Design one tube that serves 24 places in a car canopy's frame: lower legs, upper rafters and the ends of the rails. Its plain end stands on the ground or enters a socket of 51.575 mm bore, either 99 mm deep, where it wedges, or 133 mm deep, where it must hold itself. Its other end joins a tube 50.8 mm outside and 49.0 mm inside, flush and without loose parts. Every face, bores included, gets a 0.07 mm coat. Bending reaches 187 N·m at the plain end and 120 N·m at the other joint. People join and part it by hand, yet it must not drop out when a leg is lifted. The box takes 1.2 m, and the yearly need is 1.44 million.

At 1.44 million a year, forming the joint in the tube saves as many couplers. The stock is S235 tube, 50.8 x 0.9 mm and 1,022 mm long. It sees 108 MPa at the plain end.

One end is reduced in a die to a 48.15 mm spigot, 65 mm long. It has 0.85 mm of play in the bare bore and 0.57 mm after four coats. An 8 mm cone behind it stops the next tube's mouth, so the lap is 68 mm. The spigot sees 120,000 / 1,550 = 77 MPa.

Two opposite dimples, 15 mm from the tip, stand 0.09 mm over the bare bore and spring the joint oval. The grip is estimated at 55 N, against the tube's weight of 11 N. Another pair sits 120 mm from the plain end: 13 mm inside the mouth of a deep socket, but outside a shallow one, where the wedge does the holding. Coating comes after forming.

The model, in CadQuery:

```python
"""Swaged tube."""

import cadquery as cq

TUBE_D = 50.8
TUBE_WALL = 0.9
SWAGED_L = 1022
SPIGOT_D, SPIGOT_L, SHOULDER_L = 48.15, 65, 8  # the swage and the shoulder that stops it
GRIP = 0.09  # interference on the diameter, in bare steel
DIMPLE_R = 8  # the punch's nose
SPIGOT_GRIP, RAIL_GRIP = 15, 120  # from the two ends; the second lies just inside the mouth of a deep socket, but outside a shallow one
SOCKET_D = 53.975
SOCKET_WALL = 1.2
TUBE_R = TUBE_D / 2
TUBE_BORE, SOCKET_BORE = TUBE_D - 2 * TUBE_WALL, SOCKET_D - 2 * SOCKET_WALL

neck, nose = SWAGED_L - SPIGOT_L, DIMPLE_R + TUBE_WALL
outside = [(TUBE_R, 0), (TUBE_R, neck - SHOULDER_L), (SPIGOT_D / 2, neck), (SPIGOT_D / 2, SWAGED_L)]
grips = (TUBE_BORE, SWAGED_L - SPIGOT_GRIP), (SOCKET_BORE, RAIL_GRIP)
dimples = [(0, side * ((bore + GRIP) / 2 - nose), z) for bore, z in grips for side in (1, -1)]


def dimpled(wall):
    """The tube's outside, drawn in by wall, as a solid."""
    return (
        cq.Workplane("XZ")
        .polyline([(0, 0), *[(r - wall, z) for r, z in outside], (0, SWAGED_L)])
        .close()
        .revolve(360, (0, 0), (0, 1))
        .union(cq.Workplane("XY").pushPoints(dimples).sphere(nose - wall, combine=False))
    )


result = dimpled(0).cut(dimpled(TUBE_WALL))  # the outside, then the bore
```
